Between two reducers of a robot's wrist, this oil-filled body carries the swinging fork. Measured from the wrist centre, the rear reducer's face lies 228 mm back, with 20 M8 threads on a 168 mm circle, a hole at the left of that circle for the 6 mm pin that sets the body's angle, and an 80 mm stub 3 mm long; the side reducer's 170 mm carrier meets it 48 mm to the left, with an 84 mm spigot and 13 M10 threads on a 144 mm circle that leave the rear 120° free; and a cartridge with a 50 mm nose bolts on 48 mm to the right, by four M6 screws on a 62 mm circle, 25° to either side of the vertical. A hollow shaft comes in from the rear, complete with a 70 mm bevel, an 80 x 21 bearing that starts 225 mm back and a 72 x 17 one 118 mm back. To find the swing's zero, a sprung gauge pin in the fork's right side needs a notch in the body, 70 mm behind the centre. Within 115 mm of the centre, the fork's faces pass 54 mm to either side, and there the body bends with up to 3.7 kN m in any direction; build 400 a year.

The neck between flange and head decides the material. The fork limits its width, so it is 94 mm wide, 7 mm clear on each side, and about 102 mm high round a 76 mm passage. Sideways, 3.7 kN m over a section modulus of some 53,600 mm³ gives 69 MPa. Ductile iron endures that for millions of cycles, while cast aluminium would have little in hand.

The body is sand-cast round one core and milled from five sides. The passage lets the 72 mm bearing through from the rear, and the front seat in turn passes the 70 mm bevel, so the shaft goes in assembled. The rear seat also centres the body on the reducer's stub.

The rear flange is 194 mm across and 16 mm thick, faced behind for its screw heads. The side reducer's screws go in from the right through an 18 mm flange, and none sits where the neck would block the key. Screw plugs above and below fill and drain the head.

CAD program (CadQuery, mm):

```python
"""Wrist body."""

import math

import cadquery as cq

STOCK = 4  # on the machined faces of castings
DRAFT = 2  # degrees
LEAD = 0.8  # lead-in chamfer of seats and spigots
PITCH = {3: 0.5, 4: 0.7, 5: 0.8, 6: 1, 8: 1.25, 10: 1.5, 12: 1.75, 16: 2, 20: 2.5, 24: 3}
CLEAR = {3: 3.4, 4: 4.5, 5: 5.5, 6: 6.6, 8: 9, 10: 11, 12: 13.5, 16: 17.5, 24: 26}
DOWEL_L = {6: 16, 10: 24}
PLUG_D, PLUG_SPOT = 16, 24  # DIN 908 oil plug
NOTCH_D = 8
NOTCH_DEPTH = 1


def polar(r, angle):
    return r * math.cos(math.radians(angle)), r * math.sin(math.radians(angle))


def turned_x(profile):
    """Revolves a closed profile of (diameter, x) about the x axis."""
    return cq.Workplane("XY").polyline([(x, d / 2) for d, x in profile]).close().revolve(360, (0, 0, 0), (1, 0, 0))


def turned_y(profile):
    """Revolves a closed profile of (diameter, y) about the y axis."""
    return cq.Workplane("XY").polyline([(d / 2, y) for d, y in profile]).close().revolve(360, (0, 0, 0), (0, 1, 0))


def seat(d, floor, mouth):
    """The profile of a machined round with a lead-in at its mouth."""
    lead = math.copysign(LEAD, mouth - floor)
    return [(0, floor), (d, floor), (d, mouth - lead), (d + 2 * LEAD, mouth), (0, mouth)]


def running(steps):
    """The distance covered at the start and after each step."""
    sums = [0]
    for step in steps:
        sums.append(sums[-1] + step)
    return sums


def step_at(sums, s):
    """The index of the step in which the distance s lies."""
    return min(sum(v <= s for v in sums), len(sums) - 1) - 1


def even(rows, count):
    """Rows at even steps, on curves that pass through the given ones and never overshoot them."""
    gaps = [math.dist(a[:2], b[:2]) for a, b in zip(rows, rows[1:])]
    rates = [[(v - u) / h for u, v in zip(a, b)] for a, b, h in zip(rows, rows[1:], gaps)]
    slopes = [rates[0], *([2 * p * q / (p + q) if p * q > 0 else 0 for p, q in zip(a, b)] for a, b in zip(rates, rates[1:])), rates[-1]]
    starts, out = running(gaps), []
    for i in range(count):
        s = i * starts[-1] / (count - 1)
        k = step_at(starts, s)
        t, h = (s - starts[k]) / gaps[k], gaps[k]
        out.append([(1 + 2 * t) * (1 - t) ** 2 * a + t * (1 - t) ** 2 * h * p + t * t * (3 - 2 * t) * b + t * t * (t - 1) * h * q
                    for a, b, p, q in zip(rows[k], rows[k + 1], slopes[k], slopes[k + 1])])
    return out


def oval(x, h, w, n=2.2):
    """A section across the x axis, of half height h and half width w. n: 2 an ellipse, 6 nearly square."""
    lean, edges = math.tan(math.radians(DRAFT)) * w, []
    turns = [(math.sin(k * math.pi / 400) ** (2 / n), math.sin((200 - k) * math.pi / 400) ** (2 / n)) for k in range(201)]
    for side in (-w, w):
        for way in (1, -1):
            fine = [cq.Vector(x, side * s, way * (h - lean * s) * c) for s, c in turns]
            run = running((q - p).Length for p, q in zip(fine, fine[1:]))
            spots = [(step_at(run, run[-1] * k / 6), run[-1] * k / 6) for k in range(1, 6)]
            points = [fine[0], *(fine[i] + (fine[i + 1] - fine[i]) * ((s - run[i]) / (run[i + 1] - run[i])) for i, s in spots), fine[-1]]
            ends = [cq.Vector(0, side, -way * lean).normalized() * (run[-1] / 6), cq.Vector(0, 0, -way * run[-1] / 6)]
            edges.append(cq.Edge.makeSpline(points, tangents=ends, parameters=list(range(7)), scale=False))
    return cq.Wire.assembleEdges(edges)


BEARING_6207 = (35, 72, 17)
BEARING_6307 = (35, 80, 21)
TIGHT = 0.012
BODY_X, BODY_FLANGE_D, BODY_FLANGE_T, BODY_DOWEL = -228, 194, 16, (84, 0)
REAR_BEARING_X, FRONT_BEARING_X = BODY_X + 3, -118
HEAD_D, HEAD_Y, HEAD_ROOM_D = 116, 48, 78
A5_CARRIER_D, A5_FLANGE_BACK, A5_CARRIER_BOLTS = 170, 30, [polar(72, a) for a in range(-120, 121, 20)]
CARTRIDGE_NOSE_D = 50
CARTRIDGE_BOLTS = [polar(31, a) for a in (65, 115, 245, 295)]
BACK_FACE_D = 148  # inner edge of the face under the flange screws
RING_BORE, RING_CORD = 71, 2  # outside the cartridge's screws
A5_GAUGE_X, NECK_HALF = -70, 47

# casting
neck = [(BODY_X + 10, 68, 68), (-195, 61, 57), (-150, 54, 50), (-105, 51, NECK_HALF), (-60, 52, NECK_HALF), (-15, 54, NECK_HALF)]  # x, half height, half width
flange = turned_x([(0, BODY_X - STOCK), (BODY_FLANGE_D, BODY_X - STOCK), (BODY_FLANGE_D, BODY_X + BODY_FLANGE_T + 3), (0, BODY_X + BODY_FLANGE_T + 3)])
head = turned_y([(0, -HEAD_Y - STOCK), (HEAD_D - 12, -HEAD_Y - STOCK), (HEAD_D, 6 - HEAD_Y), (HEAD_D, A5_FLANGE_BACK - 7), (HEAD_D + 10, A5_FLANGE_BACK - 2),
                 (A5_CARRIER_D, A5_FLANGE_BACK - 2), (A5_CARRIER_D, HEAD_Y + STOCK), (0, HEAD_Y + STOCK)])
body = (
    flange
    .union(cq.Workplane(obj=cq.Solid.makeLoft([oval(*row) for row in even(neck, 8)])), clean=False)
    .union(head, clean=False)
)

# room inside
room = turned_x([(0, BODY_X - 20), (74, BODY_X - 20), (74, -200), (76, -196), (76, FRONT_BEARING_X - 6), (66, FRONT_BEARING_X), (66, FRONT_BEARING_X + 17),
                 (76, FRONT_BEARING_X + 22), (76, 0), (0, 0)])
room = room.union(turned_y([(0, -70), (44, -70), (44, -37), (56, -24), (HEAD_ROOM_D, -10), (HEAD_ROOM_D, 70), (0, 70)]), clean=False)
body = body.cut(room, clean=False)

# A4 flange: back face, front face, bearing seats, screws and dowel
back_face = cq.Workplane("YZ", origin=(BODY_X + BODY_FLANGE_T, 0, 0)).circle(BODY_FLANGE_D / 2 + 2).circle(BACK_FACE_D / 2).extrude(2 * STOCK)
a4_face = cq.Workplane("YZ", origin=(BODY_X, 0, 0))
body = (
    body
    .cut(back_face, clean=False)
    .cut(a4_face.circle(BODY_FLANGE_D / 2 + 4).extrude(-STOCK), clean=False)
    .cut(turned_x(seat(BEARING_6307[1] - TIGHT, REAR_BEARING_X + BEARING_6307[2], BODY_X)), clean=False)
    .cut(turned_x(seat(BEARING_6207[1] - TIGHT, FRONT_BEARING_X + 22, FRONT_BEARING_X - 6)), clean=False)
    .cut(a4_face.polarArray(84, 9, 360, 20).circle(CLEAR[8] / 2).extrude(BODY_FLANGE_T + STOCK), clean=False)
    .cut(a4_face.pushPoints([BODY_DOWEL]).circle(6 / 2).extrude(DOWEL_L[6] / 2), clean=False)
    .cut(a4_face.pushPoints([BODY_DOWEL]).circle(5.8 / 2).extrude(DOWEL_L[6] / 2 + 1), clean=False)
)

# A5 face, pilot and carrier screws
a5_face = cq.Workplane("XZ", origin=(0, HEAD_Y, 0))
a5_back = cq.Workplane("XZ", origin=(0, A5_FLANGE_BACK, 0))
body = (
    body
    .cut(a5_face.rect(180, 180).extrude(-STOCK), clean=False)
    .cut(turned_y(seat(HEAD_ROOM_D + 6, HEAD_Y - 6, HEAD_Y)), clean=False)
    .cut(a5_back.pushPoints(A5_CARRIER_BOLTS).circle(17.5 / 2).extrude(8), clean=False)
    .cut(a5_back.pushPoints(A5_CARRIER_BOLTS).circle(CLEAR[10] / 2).extrude(-(HEAD_Y + STOCK - A5_FLANGE_BACK)), clean=False)
)

# cartridge face, seat, screws and the groove of the O-ring
cartridge_face = cq.Workplane("XZ", origin=(0, -HEAD_Y, 0))
body = (
    body
    .cut(cartridge_face.rect(130, 130).extrude(STOCK), clean=False)
    .cut(turned_y(seat(CARTRIDGE_NOSE_D, -26, -HEAD_Y)), clean=False)
    .cut(cartridge_face.pushPoints(CARTRIDGE_BOLTS).circle(6 / 2).extrude(-11), clean=False)
    .cut(cartridge_face.pushPoints(CARTRIDGE_BOLTS).circle((6 - PITCH[6]) / 2).extrude(-(11 + 2 * PITCH[6])), clean=False)
    .cut(cartridge_face.circle(RING_BORE / 2 + 1.4 * RING_CORD).circle(RING_BORE / 2).extrude(-0.75 * RING_CORD), clean=False)
)

# recess in the neck
recess = cq.Workplane("XZ", origin=(-128, 1.5 - NECK_HALF, 0)).rect(70, 22).extrude(2 * STOCK).edges("|Y").fillet(10)
body = body.cut(recess, clean=False)

# oil ports, to fill and to drain
for s in (1, -1):
    port = cq.Workplane("XY", origin=(0, -4, s * (HEAD_D / 2 - 3)))
    body = body.cut(port.circle(PLUG_SPOT / 2).extrude(s * STOCK), clean=False)
    body = body.cut(port.circle(PLUG_D / 2).extrude(-s * 20), clean=False)

# the cone of a drill's point, in which a gauge cartridge finds the zero of the A5 axis
notch = turned_y([(0, -NECK_HALF - 1), (NOTCH_D, -NECK_HALF - 1), (NOTCH_D, -NECK_HALF + NOTCH_DEPTH), (0, -NECK_HALF + NOTCH_DEPTH + 0.3 * NOTCH_D)])
body = body.cut(notch.translate((A5_GAUGE_X, 0, 0)), clean=False)

result = body
```
